A boat's electronics are fitted out on the bench on one carrier, then lowered into a watertight case. The batteries are strapped onto it there.

Datum: the middle of the case's floor, x and y in mm.
- Case inside: 234 x 334, with 23 radii in its corners and 11 along the floor's edge. The carrier lies 5 mm above the floor.
- Four M5 screws at x ±50, y ±138.
- Two battery packs, 173 x 45 and 1.3 kg each, along x at y ±100. Each lies on a foam pad, 165 x 41 and 2 thick, and has two 20 mm straps, at x ±40.
- Two speed controllers, which shed heat downwards: M3 at x -48, y ±18 and ±58.
- Circuit board: M3 at x 9 and 95, y ±59.
- Upper deck: M3 at x -99 and -15, y ±66.
- Nothing can be reached from below once it is in.
- Ten a year.

The controllers decide the material: in a sealed case their heat has to spread before it can leave, so I use aluminium, 2 mm of 5052. It is a flat laser cutting, which is easy to alter when a board changes.

At 212 x 304 mm it leaves 11 and 15 mm to the walls, enough to pass the radius along the floor. The corners are cut off by 40 mm, and each end has a 60 x 18 mm notch.

As nobody can hold a nut underneath, all twelve M3 points get self-clinching nuts in 4.2 mm holes. The four M5 holes are 5.5. Eight slots of 25 x 3 mm, just outside the packs' sides, let the straps go round pack and tray together.

Windows under the packs and the board save about 70 g. Those under the packs are 29 mm wide, so 6 mm of each foam pad's width still rests on metal along both sides.

CAD program (CadQuery, mm):

```python
"""Tray. z = 0 is its underside, 5 mm above the case's floor; x and y are the case's."""

import cadquery as cq

PORT, STARBOARD = -1, 1
SIDES = (PORT, STARBOARD)
SHELF_Y = 138
MOUNT_X = 50
TRAY, TRAY_CORNER, TRAY_NOTCH = (212, 304, 2), 40, (60, 18)
BOARD_WINDOW, PACK_WINDOWS = (68, 116), [(-67, 24), (0, 50), (67, 24)]  # cut out of the tray; under the packs: x and length
CLINCH_HOLE = 4.2
BATTERY = (173, 45, 74)
BATTERY_Y = 100
STRAP_X = 40
STRAP_W = 20
ESC_X = -48
ESC_Y = 38
ESC_EAR = 20
BOARD = (96, 128, 1.6)
BOARD_X = 52
BOARD_HOLES = [(i * (BOARD[0] / 2 - 5), j * (BOARD[1] / 2 - 5)) for i in (-1, 1) for j in (-1, 1)]
DECK = (96, 144, 2)
DECK_X = -57
DECK_HOLES = [(i * (DECK[0] / 2 - 6), j * (DECK[1] / 2 - 6)) for i in (-1, 1) for j in (-1, 1)]
MOUNTS = [(i * MOUNT_X, j * SHELF_Y) for i in SIDES for j in SIDES]
ESC_SCREWS = [(ESC_X, s * ESC_Y + e * ESC_EAR) for s in SIDES for e in SIDES]
TRAY_NUTS = [*ESC_SCREWS, *[(BOARD_X + x, y) for x, y in BOARD_HOLES], *[(DECK_X + x, y) for x, y in DECK_HOLES]]
STRAPS = [(i * STRAP_X, s * BATTERY_Y) for s in SIDES for i in SIDES]

tray = (
    cq.Workplane("XY")
    .box(*TRAY, centered=(True, True, False))
    .edges("|Z")
    .chamfer(TRAY_CORNER)
    .pushPoints([(0, s * TRAY[1] / 2) for s in SIDES])
    .rect(TRAY_NOTCH[0], 2 * TRAY_NOTCH[1])
    .cutBlind(TRAY[2])
    .edges("|Z")
    .fillet(6)
)

board_window = (
    cq.Workplane("XY")
    .center(BOARD_X, 0)
    .rect(*BOARD_WINDOW)
    .extrude(TRAY[2])
    .edges("|Z")
    .fillet(8)
)
tray = tray.cut(board_window)

for x, length in PACK_WINDOWS:
    pack_windows = (
        cq.Workplane("XY")
        .pushPoints([(x, s * BATTERY_Y) for s in SIDES])
        .rect(length, BATTERY[1] - 16)
        .extrude(TRAY[2])
        .edges("|Z")
        .fillet(6)
    )
    tray = tray.cut(pack_windows)

mount_holes = cq.Workplane("XY").pushPoints(MOUNTS).circle(5.5 / 2).extrude(TRAY[2])
nut_holes = cq.Workplane("XY").pushPoints(TRAY_NUTS).circle(CLINCH_HOLE / 2).extrude(TRAY[2])  # self-clinching nuts M3
strap_slots = (
    cq.Workplane("XY")
    .pushPoints([(x, y + e * (BATTERY[1] / 2 + 1.5)) for x, y in STRAPS for e in SIDES])
    .slot2D(STRAP_W + 5, 3)
    .extrude(TRAY[2])
)
tray = tray.cut(mount_holes).cut(nut_holes).cut(strap_slots)

result = tray
```
